Design the part that carries the battery in the floor of a wheeled shop robot and lets shop staff take the pack out downward.

The datum is the underside of the 6 mm steel chassis, at the middle of its battery opening. The opening measures 174 mm across the robot (x) by 77 mm along it (y). The pack is 170 x 70 x 78 mm with its edges rounded to 3 mm, weighs 1.85 kg and stands with its foot level with the datum. Foam above presses it down lightly. The chassis has four M4 threads, at x = ±102 and y = ±15 mm.

The pack must not shift along y; the opening's ends hold it along x. Dropping off a door sill loads the part with about 90 N downward. Nothing may hang more than 6 mm below the datum, screw heads included. Floors are dry but get mopped. 200 a year.

Staff undo this from below, so it is one flat plate under the pack with four screws outside the opening. Mild steel, laser cut and bent, needs no tooling at 200 a year.

The plate is 2 mm thick and 222 mm long. Its ears are 42 mm wide, with 5 mm holes that give the M4 screws some play. With button heads it hangs 4.2 mm down.

Two lips, 160 mm long, are bent up along the pack's sides. They stand 71 mm apart inside, 0.5 mm clear of the pack on each side, and 75 mm outside, which passes the 77 mm opening. They also stiffen the floor.

The weakest place is the bare ear where the lips end, 22 mm from the screws. There 45 N × 22 mm on a section of 42 × 2² / 6 = 28 mm³ gives 35 MPa, far under the steel's 235.

The part is tumbled, so that no burr cuts the pack's sleeve, and zinc plated against mop water.

CAD program (build123d, mm):

```python
"""Battery tray. z = 0 is the plate's underside, 2 mm below the chassis's underside."""

from build123d import *

BATTERY = (170, 70, 78)
BATTERY_Y = 12
TRAY_T = 2
TRAY_LIP = 20
TRAY_END_X = 111
TRAY_EAR_W = 42
TRAY_SCREW_PITCH = 30
STRAP_SCREW_X = 102
X, Y, Z = Vector(1, 0, 0), Vector(0, 1, 0), Vector(0, 0, 1)
STANDING = (Align.CENTER, Align.CENTER, Align.MIN)
SIDES = (1, -1)


def corners(width, height, x=0, y=0):
    return [(x + a * width / 2, y + b * height / 2) for b in SIDES for a in SIDES]


TRAY_SCREWS = corners(2 * STRAP_SCREW_X, TRAY_SCREW_PITCH, 0, BATTERY_Y)


def place(point, axis=Z, across=None):
    """A piece's origin at point, with its z along axis and its x along across."""
    return Location(Plane(origin=point, x_dir=across or (Y if abs(axis.X) > 0.9 else X), z_dir=axis))


def boss(points, diameter, length, along=Z, mode=Mode.ADD):
    with Locations(*(place(p, along) for p in points)):
        Cylinder(diameter / 2, length, align=STANDING, mode=mode)


def bore(points, diameter, depth, along=Z):
    boss(points, diameter, depth, along, Mode.SUBTRACT)


def bent_strip(plane, points, thickness, radius=None):
    """The edge of a bent sheet, from the corners of its middle line."""
    with BuildSketch(plane) as face:
        with BuildLine():
            FilletPolyline(*points, radius=(radius or thickness) + thickness / 2)
        trace(line_width=thickness)
    return face.sketch


def pad(width, height, radius, z=0, points=((0, 0),)):
    """Rounded rectangles at height z; slots, if the radius is half the height."""
    with BuildSketch(Plane.XY.offset(z)) as face:
        with Locations(*points):
            if 2 * radius >= height:
                SlotOverall(width, height)
            else:
                RectangleRounded(width, height, radius)
    return face.sketch


lip, floor = BATTERY[1] / 2 + 0.5 + TRAY_T / 2, TRAY_T / 2
with BuildPart() as tray:
    extrude(bent_strip(Plane.YZ, [(-lip, TRAY_LIP), (-lip, floor), (lip, floor), (lip, TRAY_LIP)], TRAY_T), BATTERY[0] / 2 - 5, both=True)
    extrude(pad(2 * TRAY_END_X, TRAY_EAR_W, 3), TRAY_T)
    bore([(x, y - BATTERY_Y, 0) for x, y in TRAY_SCREWS], 5, TRAY_T)

result = tray.part
```
